Design the tray that holds a survey drone's electronics under its rear hatch. From the tray's centre, y aft, in mm: four posts, 6.5 across, stand at x ±24, y ±70, and take 2.9 mm screws. On top go an autopilot, 44 x 82, at y -21, on four soft pads at x ±17.5, y -53 and 11, and a satellite receiver, 40 x 34, at y 43. A data radio, 30 x 50, hangs underneath at y 32, its cooling fins downward. Leads must pass from top to underside behind the radio. The units weigh 91 g together, and the hardest landing makes that 13 N. The bay is dry. The yearly need is 120.

The three units fit on a plate 58 x 150 if the radio uses the underside, where its fins also stand free in the air. So the tray stays flat, and the units can be wired to each other on the bench before it goes in.

It is routed with a 3 mm cutter from 2 mm phenolic laminate, which can't short a connector that touches it. A laser would char the edges, and char can conduct. Four 3.2 mm holes give the screws some play on their posts.

A slot 24 x 7 at y 68 takes the leads through. It starts 7.5 mm behind the radio and 4.5 behind the receiver. A 24 x 44 opening lies under the autopilot, between its pads.

That opening makes the weakest section, 34 mm wide. With all 13 N at mid-span the moment is 13 x 140 / 4 = 455 N mm, and the stress 20 MPa, far below what the laminate bears.

The model, in FreeCAD:

```python
"""Avionics tray."""

import FreeCAD as App
import Part
from FreeCAD import Vector

TRAY = (58, 150)
TRAY_HOLES = (48, 140)
SIDES = (1, -1)  # left, right
THICKNESS = 2


def corners(size):
    return [(a * size[0] / 2, b * size[1] / 2) for a in SIDES for b in SIDES]


def rounded_plate(length, width, radius, x=0, y=0):
    box = Part.makeBox(length, width, THICKNESS, Vector(x - length / 2, y - width / 2, 0))
    upright = [e for e in box.Edges if abs(e.Vertexes[0].Z - e.Vertexes[1].Z) > 1e-6]
    return box.makeFillet(radius, upright)


def slot(length, width, x, y):
    r = width / 2
    a = length / 2 - r
    outline = Part.Wire([
        Part.LineSegment(Vector(x - a, y - r, 0), Vector(x + a, y - r, 0)).toShape(),
        Part.Arc(Vector(x + a, y - r, 0), Vector(x + a + r, y, 0), Vector(x + a, y + r, 0)).toShape(),
        Part.LineSegment(Vector(x + a, y + r, 0), Vector(x - a, y + r, 0)).toShape(),
        Part.Arc(Vector(x - a, y + r, 0), Vector(x - a - r, y, 0), Vector(x - a, y - r, 0)).toShape(),
    ])
    return Part.Face(outline).extrude(Vector(0, 0, THICKNESS))


p = rounded_plate(*TRAY, 4)
for x, y in corners(TRAY_HOLES):
    p = p.cut(Part.makeCylinder(1.6, THICKNESS, Vector(x, y, 0)))
p = p.cut(rounded_plate(24, 44, 6, 0, -22))
p = p.cut(slot(24, 7, 0, 68))

result = p
Part.show(result)
```
